- Holds the photocell that tells a lifting roller cradle when its bag has arrived.
- Datum: middle of the outer side of the cradle's steel tube; x outward, z up. The tube is 60 high with 8 mm corner radii.
- Photocell: M18 x 1 barrel, lying along the tube, with a locknut. It looks back across the rollers; its axis belongs at x = 145, z = 255, which is 85 mm above the rollers.
- A gripper comb opens over the cradle and sweeps out to x = 110, at all heights above z = 110.
- Loads: a 60 g sensor, and a knock of 100 N at the sensor from any side.
- The cradle is a welded assembly, coated as a whole. Soil falls on it.
- 25 a year.

A straight bracket from tube to sensor would cross the comb's sweep. The arm goes outward first, low down, and then rises: an L whose upright starts at x = 125, 15 mm clear of the comb.

Both legs are 40 mm wide. That fits the tube's flat side, 44 mm between its corner radii, so the weld has even contact.

The worst knock comes square to the plate. At the weld, 145 mm inward and 255 mm lower, it bends the 40 x 6 section with 60 MPa and twists it with 59 MPa. Together that is about 118 MPa, half of S235's yield. In 4 mm the same knock would give about 260 MPa, past yield.

The 6 mm plate also gives six turns of the fine M18 x 1 thread, so the sensor screws straight into the arm and its locknut fixes it. All corners but the two at the tube are rounded to 10 mm. Laser cutting and one tapped hole complete the part before it is welded. The thread is plugged while the cradle is coated, as paint would clog it.

CAD program (CadQuery, mm):

```python
"""Photocell arm."""

import cadquery as cq

LINE_X = 515
TUBE_W = 40
TUBE_Z = 200
TUBE_X = 250
EYE_AT, EYE_ARM, EYE_ARM_T = (930, 275, 455), 40, 6
PHOTOCELL_D = 18

CRADLE_ARM_X = LINE_X + TUBE_X + TUBE_W / 2


def make_photocell_arm():
    """From the cradle's rear tube outward, and up beside the open comb. Drawn flat: y is the height over the tube's middle, z the plate's thickness."""
    x, z, half = EYE_AT[0] - CRADLE_ARM_X, EYE_AT[2] - TUBE_Z, EYE_ARM / 2
    return (
        cq.Workplane("XY")
        .polyline([(0, -half), (x + half, -half), (x + half, z + half), (x - half, z + half), (x - half, half), (0, half)])
        .close()
        .extrude(EYE_ARM_T)
        .edges("|Z and (not <X)")
        .fillet(10)
        .faces(">Z")
        .workplane(origin=(x, z, 0))
        .hole(PHOTOCELL_D)
    )


result = make_photocell_arm()
```
